On a small sample stage, a cross slide 76 mm long runs on two 6 mm ground rods between two end plates, which stand at the ends of a base 108 mm square and must leave it 10 mm of travel each way. The rods lie 32 mm to each side of the middle, 8 mm above the base; between them at the same height a feed screw turns in one plate, with a collar 8 mm across and 2 mm thick and a 4 mm neck. Screws for M3 come up through the base 18 mm to each side, 3 mm in from its edge. A table passes 25 mm above the base, the whole load is about 10 N, and four plates are needed a year.

The travel fixes the thickness: (108 − 76) / 2 − 10 = 6 mm, and the plate's inner face is also the slide's stop. It is 108 mm long and 18 mm high, which leaves 7 mm under the table.

All fits are cut from the inner face in one set-up, so rods and screw stay parallel. The rod holes are reamed to 5.97 mm and hold the rods by a light press, without screws. The feed screw's collar lies in a recess 8.5 mm wide and 2 mm deep, flush with the face, and its neck turns in the remaining 4 mm. Both plates get this seat, so they are one part, though only one uses it.

It is milled from 6061-T6. The M3 threads enter the lower edge in mid-thickness, 7 mm deep, with 1.5 mm of metal on each side.

CAD program (CadQuery, mm):

```python
"""X end plate. Its inner face lies at x = 0 and looks toward +X; the top of the base, on which it stands, is at z = TILT_Z + TILT_T = 49."""

import cadquery as cq

PITCH = 0.5  # M3
POINT = 0.3  # a 118 degree drill's point, in diameters
STAGE_W = 108
TILT_Z = 39
TILT_T = 10
END_T, X_END_H, X_END_SCREWS, X_RODS, X_AXIS = 6, 18, (-18, 18), (-32, 32), 57
ROD_D = 6
ROD_SEAT = ROD_D - 0.03
FEED_COLLAR = (8, 2)
FEED_NECK = 4
LEAD = 0.3  # lead-in of the reamed holes
TAP_D, TAP_DEPTH = 3, 7

TILT_TOP = TILT_Z + TILT_T


def tapped(m, depth, pitch):
    """A thread at its major diameter, going up from the origin; under it the tap drill runs on for two pitches."""
    core, deep = m - pitch, depth + 2 * pitch
    return (
        cq.Workplane("XZ")
        .polyline([
            (0, 0),
            (m / 2, 0),
            (m / 2, depth),
            (core / 2, depth),
            (core / 2, deep),
            (0, deep + POINT * core),
        ])
        .close()
        .revolve(360, (0, 0), (0, 1))
    )


plate = (
    cq.Workplane("YZ")
    .moveTo(0, TILT_TOP + X_END_H / 2)
    .rect(STAGE_W, X_END_H)
    .extrude(-END_T)
    .pushPoints([(y, X_AXIS) for y in X_RODS])
    .cskHole(ROD_SEAT, ROD_SEAT + 2 * LEAD, 90)
)

# The feed screw's collar lies in the plate's inner face, and its neck turns in the rest.
plate = (
    plate.copyWorkplane(cq.Workplane("YZ"))
    .pushPoints([(0, X_AXIS)])
    .circle((FEED_COLLAR[0] + 0.5) / 2)
    .cutBlind(-FEED_COLLAR[1])
    .copyWorkplane(cq.Workplane("YZ", origin=(-FEED_COLLAR[1], 0, 0)))
    .pushPoints([(0, X_AXIS)])
    .cskHole(FEED_NECK, FEED_NECK + 2 * LEAD, 90)
)

screw_hole = tapped(TAP_D, TAP_DEPTH, PITCH)
for y in X_END_SCREWS:
    plate = plate.cut(screw_hole.translate((-END_T / 2, y, TILT_TOP)))

result = plate
```
